An L-shaped corner bracket, bent from strip 25 mm wide and 3 mm thick, needs a diagonal brace to keep its right angle when 70 N m tries to open or close it. From the outer corner, one leg is 135 mm long with M6 bolts at 22 and 118 mm and the other is 92 mm long with bolts at 20 and 75 mm; each has a 10 mm hexagon head or nut on the bracket, and a spanner must still reach the two bolts nearest the corner. The bracket works outdoors on a firewood rack, and 240,000 braces are needed each year.

The brace has to land between the two bolts of each leg. Flat steel bar set at 60 degrees to the short leg does so: its outer face meets that leg 58 mm from the corner and the long leg at 98 mm. The outer bolts' hexagons begin at about 69 and 112 mm, so 11 and 14 mm stay free.

Its line passes 46 mm from the inner corner, so 70 N m puts about 1.5 kN into it. Over 25 x 3 mm that is 20 MPa. As a 110 mm pinned column it would buckle only at about 9.6 kN.

The bar is no wider than the bracket and leaves the triangle open on both sides, which is where the spanner goes in. Both ends are mitred to lie flat on the legs for welding. S235 bar is sawn, tumbled and coated with the bracket.

The model, in CadQuery:

```python
"""Bracket strut. Flat bar along y, its outer face on z = 0, mitred to lie on both legs."""

from math import cos, radians, tan
import cadquery as cq

TUBE = 25
THICK = 3
STRUT_FOOT, STRUT_ANGLE = 58, 60  # where, from the bracket's outer corner, and how the strut's outer face meets the short leg
HALF = TUBE / 2
STRUT_L = (STRUT_FOOT - THICK) / cos(radians(STRUT_ANGLE))

slope = tan(radians(STRUT_ANGLE))
strut = (
    cq.Workplane("YZ")
    .polyline([(0, 0), (-STRUT_L, 0), (THICK * slope - STRUT_L, -THICK), (-THICK / slope, -THICK)])
    .close()
    .extrude(HALF, both=True)
)

result = strut
```
